- Holds the safety bumper across the front of an extending conveyor.
- Datum: the front face of the nose plate, and the bumper's centre line. The part is fixed to this face for good.
- The bumper is a tray, 948 x 43 mm and 41 mm deep. At rest its front is 61 mm ahead of the datum. It must move in 17 mm, until it is flush with the housing.
- Two 10 mm guide pins cross the housing, 30 mm ahead of the datum and 455 mm either side of the middle. Each is held by an M5 screw at both ends.
- Two 10 mm switch studs pass through to the rear, 240 mm either side.
- Two springs, 400 mm either side of the middle, press on the housing's back with up to 39 N each. A 10 mm stud inside each lands on the back when the bumper is flush, and stops it.
- Lamps begin 27 mm above the centre line.
- 150 a year.

The bumper needs a box that is open in front and closed all round, so that fingers can't get behind it. A tray folded from one piece of 2 mm DC01 gives this without a tool of its own.

It is 956 x 49 mm outside. That leaves the bumper 1 mm above and below and 2 mm at each end, and stays under the lamps. The walls are 44 mm deep, so the bumper stands 17 mm proud at rest. Pushed flush, its walls still have 1 mm behind them, because the spring studs land on the back first.

The back is closed except for two 16 mm holes, which give the studs 3 mm all round. The springs bear on solid sheet. The long walls have 5.5 mm holes for the guide pins' screws.

The blank is laser-cut with relieved corners and folded, ends first. Its edges are broken, because people touch them.

The part in build123d (millimetres):

```python
"""Bumper housing, lying on its back: z = 0 is the nose plate's front face, and +Z points ahead."""

import math
from build123d import *

BASE, BOOM_1, BOOM_2, BOOM_3 = SECTIONS = range(4)
RIGHT, LEFT = SIDES = (1, -1)
FRONT = (3, -77, -157, -247)
SHEET = 3  # decks, lips, cross plates
THIN = 2  # covers and guards
FACE_Y = FRONT[BOOM_3] - SHEET
BUMPER_BOX = (956, 49, 44)
GUIDE_PIN_X = 455
GUIDE_PIN_Y = -280
BUMPER_STUD = 10
BUMPER_SWITCH_X = 240
CLEAR = {3: 3.4, 4: 4.5, 5: 5.5, 6: 6.6, 8: 9, 10: 11, 12: 13.5}


def band(path, thick):
    """A strip round wheels (x, y, radius): a positive radius turns left, a negative one right, 0 is an end."""
    edges, ends = [], []
    for side in (thick / 2, -thick / 2):
        runs = []
        for (ax, ay, ar), (bx, by, br) in zip(path, path[1:]):
            heading = math.atan2(by - ay, bx - ax) - math.asin((br - ar) / math.hypot(bx - ax, by - ay))
            left = Vector(-math.sin(heading), math.cos(heading))
            runs.append((Vector(ax, ay) + left * (side - ar), Vector(bx, by) + left * (side - br)))
        edges += [Edge.make_line(*run) for run in runs]
        edges += [Edge.make_tangent_arc(a[1], a[1] - a[0], b[0]) for a, b in zip(runs, runs[1:]) if a[1] != b[0]]
        ends.append((runs[0][0], runs[-1][1]))
    face = Face(Wire.combine(edges + [Edge.make_line(a, b) for a, b in zip(*ends)], 1e-4)[0])
    return face if face.normal_at().Z > 0 else -face


def bent(corners, thick, radius):
    """The section of a sheet whose middle line is folded at these corners."""
    points, wheels = [Vector(*c) for c in corners], []
    for a, b, c in zip(points, points[1:], points[2:]):
        u, v = (b - a).normalized(), (c - b).normalized()
        centre = b + (v - u) * ((radius + thick / 2) / abs(u.cross(v).Z))
        wheels.append((centre.X, centre.Y, math.copysign(radius + thick / 2, u.cross(v).Z)))
    return band([(*corners[0], 0), *wheels, (*corners[-1], 0)], thick)


def pan(length, width, height, thick, walls=(0, 90, 180, 270)):
    """A sheet with walls folded up toward these directions."""
    # The corners are relieved for the brake
    half = {0: length / 2, 90: width / 2, 180: length / 2, 270: width / 2}
    flat, fold, wall = ({a: half[a] - setback * thick * (a in walls) for a in half} for setback in (2, 2.5, 1.1))
    with BuildPart() as part:
        with Locations((-flat[180], -flat[270])):
            Box(flat[0] + flat[180], flat[90] + flat[270], thick, align=Align.MIN)
        for a in walls:
            left, right, middle = (a + 90) % 360, (a - 90) % 360, half[a] - thick / 2
            with BuildSketch(Plane(Rot(0, 0, a) * Plane.XZ.offset(-fold[left]).location)):
                add(bent([(flat[a] - thick, thick / 2), (middle, thick / 2), (middle, height)], thick, thick))
            extrude(amount=fold[left] + fold[right])
            with Locations(Rot(0, 0, a) * Pos(half[a] - thick, -wall[right], 3 * thick)):
                Box(thick, wall[left] + wall[right], height - 3 * thick, align=Align.MIN)
    return part.part


with BuildPart() as part:
    add(pan(*BUMPER_BOX, THIN))
    with GridLocations(2 * BUMPER_SWITCH_X, 0, 2, 1):
        Hole(BUMPER_STUD / 2 + 3)
    with Locations(*[Location((s * GUIDE_PIN_X, 0, FACE_Y - GUIDE_PIN_Y), (90, 0, 0)) for s in SIDES]):
        Hole(CLEAR[5] / 2)

result = part.part
```
